On the azimuth axis of a test turntable, the angle encoder sits below the main bearing. Design the tube that connects it to the spindle; the same part clamps the bearing's inner race.

Heights are from the bearing's lower face, negative downward. The race's metal face runs from 250 to 274 diameter. The spindle ends at +0.3, with a ground 200 mm register and twelve M8 threads on a 226 circle. The encoder's hollow shaft has a 100 bore and is 40 long, with its upper face at −24.5; an M100 × 2 lock nut, 18 wide, holds it from below. Under that, at −84.5, hangs a cable drum with a 55.8 spigot, 3 high, and four M5 threads on 68. Its cables rise through a 50 mm hole.

Runout goes straight into the measured angle. Torque is only friction. Make it for 12 machines a year.

Concentricity decides the fits. A ground spigot of 199.98 enters the spindle's 200 register by 9.7, and the encoder's seat is 99.98. Both are turned and ground on one piece of C45, which is strong enough for friction torque.

The top is a flange, 270 across and 12 thick, with twelve holes for M8 screws. It covers 10 mm of the race all round, and the 0.3 gap to the spindle makes sure that it clamps the race.

A 112 shoulder at −24.5 locates the encoder. Below its seat come a relief groove and the M100 × 2 thread. The 80 bore leaves a 10 mm wall at the seat and 8 at the groove. At the lower end it narrows to 56 over 8 mm: this lip centres the cable drum and takes its four screws, and still clears the 50 mm cable hole.

CAD program (build123d, mm):

```python
"""Encoder shaft."""

import math
from collections import namedtuple
from build123d import *

SLIP_FIT = 0.02
REGISTER_FIT = 0.02              # off the ground spigot that centres the shaft in the spindle
LEDGE_Z = 145
AZ_BEARING_Z = 135
SEAT_SKIRT = 33
INNER_CLAMP_D = 270
INNER_CLAMP_T = 12
INNER_CLAMP_PCD = 226
AZ_ENCODER = (100, 200, 40)
AZ_NUT = (100, 130, 18)
AZ_SHAFT_BORE, AZ_SHAFT_SPIGOT, SHAFT_LIP_D, SHAFT_LIP_T = 80, 10, 56, 8
FLEXURE_T = 1.5
SPINDLE_REGISTER = 200
WRAP_PCD = 68
Metric = namedtuple("Metric", "pitch core clear counterbore head key")
METRIC = {3: Metric(0.5, 2.5, 3.4, 6.5, 5.5, 2.5), 4: Metric(0.7, 3.3, 4.5, 8, 7, 3), 5: Metric(0.8, 4.2, 5.5, 10, 8.5, 4),
          6: Metric(1, 5, 6.6, 11, 10, 5), 8: Metric(1.25, 6.8, 9, 15, 13, 6), 10: Metric(1.5, 8.5, 11, 18, 16, 8),
          12: Metric(1.75, 10.2, 13.5, 20, 18, 10), 16: Metric(2, 14, 17.5, 26, 24, 14)}
SUNK_HEAD = 2.24                 # ISO 10642 head, in diameters
UP, DOWN = (0, 0, 1), (0, 0, -1)
Holes = namedtuple("Holes", "spots way d depth through tap pitch thread bore bore_depth sink reamed flat", defaults=(0,) * 9)


def drilled(d, spots, depth, way=DOWN, **more):
    return Holes(spots, way, d, depth, **{"through": True, **more})


def clearance(m, spots, depth, way=DOWN, counterbore=0, sunk=False):
    return drilled(METRIC[m].clear, spots, depth, way, bore=METRIC[m].counterbore if counterbore else 0, bore_depth=counterbore,
                   sink=SUNK_HEAD * m if sunk else 0)


def polar(radius, angle, z=0):
    return radius * math.cos(math.radians(angle)), radius * math.sin(math.radians(angle)), z


def at_angles(angles, diameter, z=0):
    return [polar(diameter / 2, a, z) for a in angles]


def bolt_circle(count, diameter, z=0, start=0):
    return at_angles([start + 360 * k / count for k in range(count)], diameter, z)


def raised(spots, z):
    return [(x, y, z) for x, y, *_ in spots]


def drill(patterns):
    """Sinks patterns of holes into the part that is being built; threads stand at their major diameter."""
    for h in patterns:
        depth = h.depth + 0.5 * h.through
        with Locations(*[Plane(spot, z_dir=-Vector(h.way)) for spot in h.spots]):
            if h.tap and h.through:
                Hole(h.tap / 2, depth)
            elif h.tap:
                CounterBoreHole(h.d / 2, h.tap / 2, h.thread, depth)
                if h.sink:
                    CounterSinkHole(h.tap / 2, h.sink / 2, h.thread, 90)
            elif h.bore:
                CounterBoreHole(h.d / 2, h.bore / 2, h.bore_depth, depth)
                if h.sink:
                    CounterSinkHole(h.bore / 2, h.sink / 2, h.bore_depth, 90)
            elif h.sink:
                CounterSinkHole(h.d / 2, h.sink / 2, depth, 90)
            else:
                Hole(h.d / 2, depth)


def chamfered(profile):
    """A turned section, given as (diameter, z) or (diameter, z, chamfer), as plain (radius, z) corners."""
    corners, points = [Vector(p[0] / 2, p[1]) for p in profile], []
    for k, (corner, given) in enumerate(zip(corners, profile)):
        neighbours = corners[k - 1], corners[(k + 1) % len(corners)]
        points += [corner + (n - corner).normalized() * given[2] for n in neighbours] if len(given) > 2 else [corner]
    return [(p.X, p.Y) for p in points]


def half_section(profile):
    with BuildSketch(Plane.XZ) as sketch:
        with BuildLine():
            Polyline(chamfered(profile), close=True)
        make_face()
    return sketch.sketch


INNER_CLAMP_SPOTS = bolt_circle(12, INNER_CLAMP_PCD)
WRAP_SPOTS = bolt_circle(4, WRAP_PCD, start=45)


def nut_thread(seat, d, end, way):
    """The relief groove of the encoder's seat and the thread of its lock nut, which bears at end; way is 1 or -1 along the axis."""
    return [(seat, end - 2 * way), (d - 4, end - 2 * way), (d - 4, end + 2 * way), (d, end + 2 * way)]


AZ_ENCODER_Z = LEDGE_Z - SEAT_SKIRT - FLEXURE_T
SHAFT_SHOULDER = AZ_ENCODER_Z - AZ_BEARING_Z
SHAFT_NUT = SHAFT_SHOULDER - AZ_ENCODER[2]
SHAFT_END = SHAFT_NUT - AZ_NUT[2] - 2
SHAFT_PROFILE = [
    (AZ_SHAFT_BORE, AZ_SHAFT_SPIGOT, 1), (SPINDLE_REGISTER - REGISTER_FIT, AZ_SHAFT_SPIGOT, 1), (SPINDLE_REGISTER - REGISTER_FIT, 0), (INNER_CLAMP_D, 0, 1),
    (INNER_CLAMP_D, -INNER_CLAMP_T, 1), (AZ_ENCODER[0] + 12, -INNER_CLAMP_T), (AZ_ENCODER[0] + 12, SHAFT_SHOULDER, 0.5), (AZ_ENCODER[0] - SLIP_FIT, SHAFT_SHOULDER),
    *nut_thread(AZ_ENCODER[0] - SLIP_FIT, AZ_NUT[0], SHAFT_NUT, -1), (AZ_NUT[0], SHAFT_END, 1.5),
    (SHAFT_LIP_D, SHAFT_END, 0.5), (SHAFT_LIP_D, SHAFT_END + SHAFT_LIP_T, 0.5), (AZ_SHAFT_BORE, SHAFT_END + SHAFT_LIP_T)]
SHAFT_HOLES = [clearance(8, INNER_CLAMP_SPOTS, INNER_CLAMP_T), clearance(5, raised(WRAP_SPOTS, SHAFT_END), SHAFT_LIP_T, UP)]
profile = SHAFT_PROFILE
holes = SHAFT_HOLES

with BuildPart() as part:
    revolve(half_section(profile), Axis.Z)
    drill(holes)

result = part.part
```
